- The floor of a drone's battery cage. The battery, 4.3 kg, slides in from the rear and rests on it between y 40 and 242.
- Datum: centre line; y runs aft from the aircraft's origin.
- Side plates stand 166 apart. Inside them lie bars 10 wide at x ±78, with M3 threads at y 55 and 140. Rubbing feet below share these bars, at y 226 and 238.
- A stop bar crosses in front of the battery at y 35, with M3 threads at x ±50.
- A sprung catch hangs underneath, on M3 screws at x 0, y 174 and 184. Their heads lie on top of the floor, 1.65 high; a groove under the battery, 24 wide, 5 deep and open at its front, passes over them. Its barb, 24 wide, rises through the floor from y 242.2 to 248.2 and swings down to open. The floor must back it up.
- Loads: 127 N down in a hard landing, 32 N aft on the barb, 350 N forward on the stop bar when a net is fired.
- Rain. 200 a year.

A flat plate does all of this, so it is routed from 3 mm phenolic laminate, which won't rust or conduct beside a battery.

Firing gives the largest load: 350 N through two M3 screws bears on the laminate with 350 / (2 × 3 × 3) = 19 MPa.

The barb comes up through a window 32 wide, from y 239.5 to 248.5. That leaves 0.3 mm behind the barb. The catch's leaf takes the pull until the barb has moved that far, then the window's rear edge backs it up. The plate's tail bulges to y 254 there, which makes the strip behind the window 5.5 mm deep. At 32 N it bends with about 10 MPa.

Six more windows save weight. They leave a spine 20 mm wide for the catch's screws and 15 mm edges under the side bars. The rear pair is smaller. All holes are 3.4 mm, and rounded corners let one cutter do the whole outline.

The model, in CadQuery:

```python
"""Cage floor."""

import cadquery as cq

SIDES = (1, -1)
CLEAR = {3: 3.4, 4: 4.5, 5: 5.5}
PLATE = 3
BAR = 10
CAGE_W = 166
CAGE_Y = (30, 249)
CAGE_LOW_UP = (55, 140, 226, 238)
CAGE_FLOOR_WINDOWS, STOP_SCREWS = [(80, 58, 62), (152, 58, 62), (212, 36, 26)], (-50, 50)  # y, width, length
BATTERY_Y = (40, 242)
CATCH_W = 24
CATCH_SCREWS = (174, 184)
BARB_Y, BARB_BRIDGE = (BATTERY_Y[1] + 0.2, BATTERY_Y[1] + 6.2), 5


def both_sides(half):
    """A whole outline from its right half."""
    return [*half, *[(-x, y) for x, y in reversed(half)]]


CAGE_RAIL_X = (CAGE_W - BAR) / 2


def window(x, y, w, l, r=6):
    return (
        cq.Workplane("XY")
        .box(w, l, PLATE, centered=(True, True, False))
        .edges("|Z")
        .fillet(r)
        .translate((x, y, 0))
    )


CAGE_FLOOR_HOLES = [*[(s * CAGE_RAIL_X, y) for s in SIDES for y in CAGE_LOW_UP[:2]], *[(x, BATTERY_Y[0] - BAR / 2) for x in STOP_SCREWS]]
BUMPER_HOLES = [(s * CAGE_RAIL_X, y) for s in SIDES for y in CAGE_LOW_UP[2:]]


def make_plate(line, windows, screws):
    """A routed plate, lying flat."""
    plate = (
        cq.Workplane("XY")
        .polyline(line)
        .close()
        .extrude(PLATE)
        .edges("|Z")
        .filter(lambda e: abs(e.Center().x) > CAGE_RAIL_X)
        .fillet(2)
        .edges("|Z")
        .filter(lambda e: abs(e.Center().x) < CATCH_W + 5)
        .fillet(6)
    )
    for opening in windows:
        plate = plate.cut(opening)
    return (
        plate.faces(">Z")
        .workplane(origin=(0, 0, 0))
        .pushPoints(screws)
        .hole(CLEAR[3])
    )


line = both_sides([(CAGE_W / 2, CAGE_Y[0]), (CAGE_W / 2, CAGE_Y[1]), (CATCH_W + 4, CAGE_Y[1]), (CATCH_W - 4, CAGE_Y[1] + BARB_BRIDGE)])
barb = window(0, BARB_Y[1] + 0.3 - 4.5, CATCH_W + 8, 9, 3.5)

result = make_plate(line, [barb, *[window(s * 39, *row) for s in SIDES for row in CAGE_FLOOR_WINDOWS]], [*CAGE_FLOOR_HOLES, *BUMPER_HOLES, *[(0, y) for y in CATCH_SCREWS]])
```
